Ten double-width accelerator cards stand side by side in a server, and this piece holds their brackets at the hot end while their exhaust air passes through it; each card weighs 1.2 kg and may put 12 N on its bracket. From the plane the brackets bear on, the centre line and the underside of the 1.2 mm floor, the bracket tabs rest at height 121.5 with M3 screws 7 mm behind the plane, the first 191 mm left of centre seen from behind and the rest every 42.7 mm to the right, and each bracket has an air opening 27 mm wide, centred 1.5 mm to the right of its screw, between heights 27 and 113. The side walls are 427.6 mm apart with rivet holes 7.5 to 10.5 mm behind the plane at heights 34, 55, 66 and 93, the floor has holes 9.5 mm behind at 0 and ±150, a fan cable in a 9.5 mm bush passes 41.5 mm left at height 11.5, a lip stands 18 mm behind the plane, and we need 1,000 a year.

I make this as one channel across the chassis, in 1.21 mm galvanised steel, punched on a turret and bent. The web is the plane the brackets bear on. The top flange is the shelf for their tabs, and the bottom flange is the foot on the floor. Both point backwards, within the 18 mm before the lip.

Each card gets a 30 x 92 mm window, larger than the opening in its bracket, so the frame doesn't throttle the exhaust. That leaves 12.7 mm of web between windows to carry the shelf. The sheet is too thin for a good M3 thread, so the ten screw holes are drawn into collars 1 mm deep below the shelf.

Side flanges take four rivets each, and three more hold the foot. The cable hole sits below the windows and between two of them, where the web is whole.

The model, in CadQuery:

```python
"""Slot frame. Rear wall of the card bay, for PCIe brackets.

x runs forwards from 19.5 mm behind the plane the brackets bear on, y to the left of the centre line
seen from behind, and z up from the underside of the floor.
"""

import cadquery as cq

T = 1.21
M3 = 3
COLLAR_H = 1
RIVET_HOLE = 3.1
HALF = 215
INSIDE = HALF - T
DUCT_Z = 93
CARD_PITCH, CARD_X, SHELF_Z = 42.7, 19.5, 121.5
CARD_Y = [208 - CARD_PITCH * i for i in range(10)]
EMPTY = CARD_Y[4:6]
CARD_MID = -17
CARD_SCREW_X = 12.5
FAN_LEAD_Y, FAN_LEAD_Z, BUSH_D = EMPTY[0] + CARD_MID + CARD_PITCH / 2, 11.5, 9.5  # between two brackets' tongues
FAN_LEAD = (FAN_LEAD_Y, FAN_LEAD_Z)

WALL_RIVETS = [(11, 66), (12, 55), (9, 34), (11, DUCT_Z)]
SLOT_FEET = [(10, y) for y in (-150, 0, 150)]
SHELF_COLLARS = [(CARD_SCREW_X, y + CARD_MID) for y in CARD_Y]

# Bent sheet: the inside radius is one thickness
channel = (
    cq.Workplane("XZ", origin=(0, 211, 0))
    .polyline([
        (4, T), (CARD_X, T), (CARD_X, SHELF_Z), (4, SHELF_Z),
        (4, SHELF_Z - T), (CARD_X - T, SHELF_Z - T), (CARD_X - T, 2 * T), (4, 2 * T),
    ])
    .close()
    .extrude(422)
    .edges("|Y").edges(">>X[-2]").fillet(T)
    .edges("|Y and >X").fillet(2 * T)
)

flange = (
    cq.Workplane("XY", origin=(0, 0, 27))
    .polyline([
        (CARD_X, 209), (CARD_X, INSIDE), (3, INSIDE),
        (3, INSIDE - T), (CARD_X - T, INSIDE - T), (CARD_X - T, 209),
    ])
    .close()
    .extrude(101 - 27)
    .edges(cq.selectors.NearestToPointSelector((CARD_X - T, INSIDE - T, 64))).fillet(T)
    .edges("|Z and >X and >Y").fillet(2 * T)
)

frame = channel.union(flange).union(flange.mirror("XZ"))

wall = cq.Workplane("YZ", origin=(CARD_X - T, 0, 0))
frame = frame.cut(wall.pushPoints([(y + CARD_MID, 67) for y in CARD_Y]).rect(30, 92).extrude(T))
frame = frame.cut(wall.pushPoints([FAN_LEAD]).circle(BUSH_D / 2).extrude(T))

frame = frame.cut(
    cq.Workplane("XZ", origin=(0, HALF, 0)).pushPoints(WALL_RIVETS).circle(RIVET_HOLE / 2).extrude(2 * HALF)
)
frame = frame.cut(
    cq.Workplane("XY", origin=(0, 0, T)).pushPoints(SLOT_FEET).circle(RIVET_HOLE / 2).extrude(T)
)

# Drawn collars, tapped M3: four turns of thread, which strip above the screw's breaking load.
frame = frame.union(
    cq.Workplane("XY", origin=(0, 0, SHELF_Z - T))
    .pushPoints(SHELF_COLLARS)
    .circle((M3 + T) / 2)
    .extrude(-COLLAR_H)
)
frame = frame.cut(
    cq.Workplane("XY", origin=(0, 0, SHELF_Z))
    .pushPoints(SHELF_COLLARS)
    .circle(M3 / 2)
    .extrude(-(T + COLLAR_H))
)

result = frame
```
